- Ties a chair's front leg to its rear leg, low down, and holds one end of a cross stretcher.
- 400 a year, two per chair.
- Datum: the middle of this piece, on its axis.
- Each leg is 39.5 mm thick where they meet, with its axis 180.7 mm from the datum. Its socket is 16 mm across and 25 mm deep, with a 118° drill point.
- The cross stretcher comes in at the datum, 5.4° off square, with a 15.9 mm round tenon that needs 25 mm of depth.
- The legs are sprung inward, so in an empty chair they press on both ends.
- Under a sitter on a slippery floor: about 180 N pull along the axis, and 250 N sideways at the datum. Allow double when the chair rocks onto two legs.
- Damp and dry seasons. The lathe stops at 300 mm; longer work is routed.

The side pull decides the shape. Between the legs, 250 N at the middle bends the piece most where a socket also has to go, so the middle swells to a 45 mm bulb. The 16 mm socket, 25 deep, leaves about 16 mm of wood behind its point. The bulb runs out to an 18 mm shaft. At double load the worst bending stress is about 49 MPa, where it is 18.5 mm thick: 250 N × 121 mm = 30 Nm. The piece is maple, which breaks at about 109.

The length is 372 mm, so that both ends bottom in the drill points of their sockets. The legs' spring then pushes on wood and not on glue. The tenons are 15.9 mm for a thin glue film, with 1 mm chamfers to start them.

At this length it is routed from a square. The cross socket is bored in a jig first, while there is still a flat face to hold.

CAD program (OpenSCAD, mm):

```openscad
// Side stretcher.

$fn = 96;

GLUE_PLAY = 0.1;    // off each plain tenon's diameter
END_CHAMFER = 1;    // round its end
DRILL_POINT = 118;  // the cone in which it bottoms
STRETCHER_HOLE = 16;
STRETCHER_DEEP = 25;
STRETCHER_TENON = 31;
LEG_SWELL = 200;
SWELL_D = 39.5;
// right upper ring, splay, rake
FRONT_LEG = [[183, -94, 319], 15.5, -9];
REAR_LEG = [[146, 163, 330], 17.5, 22];
SIDE_BULB = [[0, 45], [18, 42], [33, 32], [45, 22], [60, 18.5], [80, 18]];
SPLINE_STEPS = 8;  // between neighbouring points of the bulb
POINT = tan(90 - DRILL_POINT / 2);
SEATING = (END_CHAMFER + GLUE_PLAY / 2) * POINT;  // a socket's wall ends this far short of the tenon that bottoms in it

// The points of a half outline and of its mirror image, from left to right.
function both(half) = concat(
    [for (i = [len(half) - 1 : -1 : 1]) [-half[i][0], half[i][1]]],
    half
);

// The middle of a right leg's swell, in the chair.
function swell(leg) =
    let (along = [tan(leg[1]), tan(leg[2]), -1])
    leg[0] + along / norm(along) * LEG_SWELL;

// Length of the chords from the first point to point i.
function chords(p, i) = i == 0 ? 0 : chords(p, i - 1) + norm(p[i] - p[i - 1]);

// Tangent at the first of four points, of the cubic through them all.
function end_tangent(p, t, ids) =
    let (
        o = ids[0],
        parts = [for (j = [1 : 3])
            let (a = ids[j], b = ids[j % 3 + 1], c = ids[(j + 1) % 3 + 1])
            (p[a] - p[o]) / (t[a] - t[o])
                * (t[o] - t[b]) / (t[a] - t[b])
                * (t[o] - t[c]) / (t[a] - t[c])]
    )
    parts[0] + parts[1] + parts[2];

// Tangents from point i - 1 on that keep the curvature continuous;
// the first of them is m - q * (the next one).
function tangents(p, t, m, q = 0, i = 1) =
    let (
        n = len(p) - 1,
        rest = i == n
            ? [end_tangent(p, t, [n, n - 1, n - 2, n - 3])]
            : let (
                a = t[i] - t[i - 1],
                b = t[i + 1] - t[i],
                k = 2 * (a + b) - b * q,
                d = 3 * ((p[i] - p[i - 1]) * b / a + (p[i + 1] - p[i]) * a / b)
              )
              tangents(p, t, (d - b * m) / k, a / k, i + 1)
    )
    concat([m - q * rest[0]], rest);

// A smooth cubic curve through all points.
function spline(p) =
    let (
        n = len(p) - 1,
        t = [for (i = [0 : n]) chords(p, i)],
        m = tangents(p, t, end_tangent(p, t, [0, 1, 2, 3]))
    )
    concat(
        [for (i = [0 : n - 1], s = [0 : SPLINE_STEPS - 1])
            let (u = s / SPLINE_STEPS, v = 1 - u, h = t[i + 1] - t[i])
            p[i] * (1 + 2 * u) * v * v
                + m[i] * h * u * v * v
                + p[i + 1] * (3 - 2 * u) * u * u
                - m[i + 1] * h * u * u * v],
        [p[n]]
    );

// What the drill takes out for a blind socket.
module bore(d, deep) {
    rotate_extrude()
        polygon([
            [0, SEATING - d / 2 * POINT],
            [d / 2, SEATING],
            [d / 2, deep + d / 2],
            [0, deep + d / 2]
        ]);
}

// A bulb with shaft and tenon on each side; span lies between the axes of the swells that it holds apart.
module side_stretcher(span, across) {
    end = (span - across) / 2 + STRETCHER_DEEP;
    tenon_r = (STRETCHER_HOLE - GLUE_PLAY) / 2;
    bulb = [for (p = both(SIDE_BULB)) [p[1] / 2, p[0]]];

    rotate_extrude()
        polygon(concat(
            [
                [0, -end],
                [tenon_r - END_CHAMFER, -end],
                [tenon_r, END_CHAMFER - end],
                [tenon_r, STRETCHER_TENON - end]
            ],
            spline(bulb),
            [
                [tenon_r, end - STRETCHER_TENON],
                [tenon_r, end - END_CHAMFER],
                [tenon_r - END_CHAMFER, end],
                [0, end]
            ]
        ));
}

between = swell(REAR_LEG) - swell(FRONT_LEG);
lean = asin(-between[0] / norm(between));  // of the socket, which runs straight across the chair

module socket() {
    rotate([0, 90 - lean, 0])
        translate([0, 0, SIDE_BULB[0][1] / 2 - STRETCHER_DEEP])
            bore(STRETCHER_HOLE, STRETCHER_DEEP);
}

difference() {
    side_stretcher(norm(between), SWELL_D);
    socket();
}
```
